The friction disc of a small holding brake is squeezed against this fixed piece with 500 N. Half of the braking torque, up to 5.4 N·m, goes through it.

It rests on three spacers, each 7 mm across, held by M4 screws on a 70 mm circle at 105°, 225° and 345° about the motor's axis. The friction lining that bears on it runs from 47 to 61 mm across. A hub of 43 mm turns in its middle.

The brake is built first and then slid into the motor through a 79 mm bore. Two leads, each 1.2 mm thick and 3 mm apart, trail past its edge at 285° and must not be pinched there. Behind it the motor's winding leaves room for 4 mm at most under the screw heads. It runs dry and warm. 2,000 a year.

A flat ring is enough, laser-cut from S355, with both faces ground flat so that the lining bears all round, then phosphated.

The outside is 78 mm, which passes the 79 mm bore. The 46 mm hole clears the hub by 1.5 mm and still supports the whole lining. Three 4.3 mm holes take the screws.

With only half a millimetre round the rim, the leads need a way of their own. A notch 5 mm wide takes both, 4.2 mm over all. There are three such notches, midway between the screws, so the ring can go on in any of three positions.

The notches are also the weakest place, with 9.5 mm of width left. Taking each third as a straight beam, 167 N over the 61 mm between two screws gives 1.27 N·m, and at 2.8 mm thick that is about 100 MPa, well within S355.

CAD program (CadQuery, mm):

```python
"""Brake plate."""

import math
import cadquery as cq

LEAD_ANGLE = 285
SPACER_CIRCLE = 70
SPACER_ANGLES = (105, 225, 345)
SPACER_BORE = 4.3
ARMATURE_D = 78
PLATE_T, PLATE_ID, PLATE_NOTCH = 2.8, 46, 5


def polar(circle, angle):
    return circle / 2 * math.cos(math.radians(angle)), circle / 2 * math.sin(math.radians(angle))


def on_circle(circle, angles):
    return [polar(circle, a) for a in angles]


SPACER_SPOTS = on_circle(SPACER_CIRCLE, SPACER_ANGLES)


plate = (
    cq.Workplane("XY")
    .circle(ARMATURE_D / 2)
    .circle(PLATE_ID / 2)
    .extrude(PLATE_T)
)

notches = (
    cq.Workplane("XY")
    .polarArray(SPACER_CIRCLE / 2 + PLATE_NOTCH, LEAD_ANGLE, 360, 3)
    .slot2D(3 * PLATE_NOTCH, PLATE_NOTCH)
    .extrude(PLATE_T)
)

spacer_holes = (
    cq.Workplane("XY")
    .pushPoints(SPACER_SPOTS)
    .circle(SPACER_BORE / 2)
    .extrude(PLATE_T)
)

result = plate.cut(notches).cut(spacer_holes)
```
